Inside a robot's welded steel column, stiffeners at three heights keep the box square while the arm twists it with up to 3.15 kN m; 450 are needed a year. The column is 340.1 x 238.1 mm inside with 16 mm corner radii, and it is closed round them from two halves that meet in the middle of the long direction's end walls. Measured from the column's middle, a row of ten cables up to 11 mm thick passes the lowest stiffener 111 mm toward one end wall, from 84 mm on one side to 20 mm on the other. Two of the ten turn back above it and pass down through it again, 47 and 73 mm toward the same end wall and out to 80 mm on that other side. Each stiffener must offer M6 threads at 300 x 120 mm, for the column's lid at the top and for a cable clamp lower down.

A closed plate would hold the box square best, but the cables have to pass. So this is a frame, laser-cut from 6.35 mm S235 and welded into the first half of the column.

- **Outline:** 338.7 x 238.1 mm. Lengthwise it has 0.7 mm of play at each end, so it drops into the first half. Across, it has the full inner width, and the second half closes on it.
- **Corners:** a 20 mm radius stays clear of the column's 16 mm bends.
- **Window:** 270 x 176 mm leaves a rim of 34 mm at the ends and 31 mm at the sides. The cable row, 111 mm out, lies inside the window's 135 mm. Across, the row's 84 mm and the returning cables' 80 mm lie inside its 88 mm.
- **Threads:** four M6 holes are tapped through the end rims, with six turns each. All three frames have them, so there is one piece to cut and stock.

The model, in CadQuery:

```python
"""Diaphragm."""

import cadquery as cq

WELD_GAP = 0.7
STRONG = 6.35
COLUMN_D = 356
COLUMN_W = 254
COLUMN_WALL = 7.94
COLUMN_R = 16
DIAPHRAGM_WINDOW = (270, 176)


def oblong(w, h, r):
    return cq.Sketch().rect(w, h).vertices().fillet(r)


CAP_BOLTS = (COLUMN_D - 56, 120)
DIAPHRAGM_HOLES = 6

part = (
    cq.Workplane("XY")
    .placeSketch(oblong(COLUMN_D - 2 * COLUMN_WALL - 2 * WELD_GAP, COLUMN_W - 2 * COLUMN_WALL, COLUMN_R + 4))
    .extrude(STRONG)
)
window = cq.Workplane("XY").placeSketch(oblong(*DIAPHRAGM_WINDOW, 20)).extrude(STRONG)
holes = cq.Workplane("XY").rarray(*CAP_BOLTS, 2, 2).circle(DIAPHRAGM_HOLES / 2).extrude(STRONG)

result = part.cut(window).cut(holes)
```
